A spray drone lands on two level skids made of 18 mm tube, 1.5 mm wall. This part closes each tube end and is what touches the ground.

- Must carry the tube's axis 13 mm above the floor; hard clamps further along the tube reach 11.6 mm below the axis and must stay off the ground
- Clamps begin 149 mm from the tube's end
- Landing: 255 N on one end when the drone comes down nose or tail first
- Must stay on when dragged over stubble, yet be replaceable by hand
- Mud, sun, spray chemicals
- 16,000 a year

A soft cap protects the tube, shuts out mud and cushions the landing, so I press it in EPDM, which stands sun and most water-based chemicals.

The outside is 26 mm, because the axis must ride 13 mm up. That leaves 1.4 mm under the clamps before the rubber gives and the tube bends; whether they stay clear in a hard landing is to be tested.

The bore is 17.4 mm, stretched 3 % over the 18 mm tube. It grips along 37 mm, so no glue or screw is needed and a worn cap pulls off. The end is 7 mm thick, where a crooked landing strikes first, with a 6 mm round that rides over stubble. The open mouth tapers to a 1.6 mm lip for the same reason.

Two shallow grooves run round the outside, 4 and 20 mm from the tube's end. The mould splits lengthwise round a plain core.

The part in FreeCAD (millimetres):

```python
"""Skid cap. z = 0 is the skid's end; the rubber is stretched over it."""

import FreeCAD as App
import Part
from FreeCAD import Vector

SKID_Z = 13
FOOT_D, FOOT_BORE, FOOT_L, FOOT_END = 2 * SKID_Z, 17.4, 44, 7

r, bore, mouth = FOOT_D / 2, FOOT_BORE / 2, FOOT_END - FOOT_L

cap = Part.makeCylinder(r, FOOT_END - (mouth + 14), Vector(0, 0, mouth + 14))
cap = cap.makeFillet(6, [e for e in cap.Edges if e.CenterOfMass.z > FOOT_END - 0.01])
cap = cap.fuse(Part.makeCone(bore + 1.6, r, 14, Vector(0, 0, mouth))).removeSplitter()
cap = cap.cut(Part.makeCylinder(bore, -mouth, Vector(0, 0, mouth)))
for z in (-4, -20):
    cap = cap.cut(Part.makeTorus(r + 0.2, 1.2, Vector(0, 0, z)))

result = cap
Part.show(result)
```
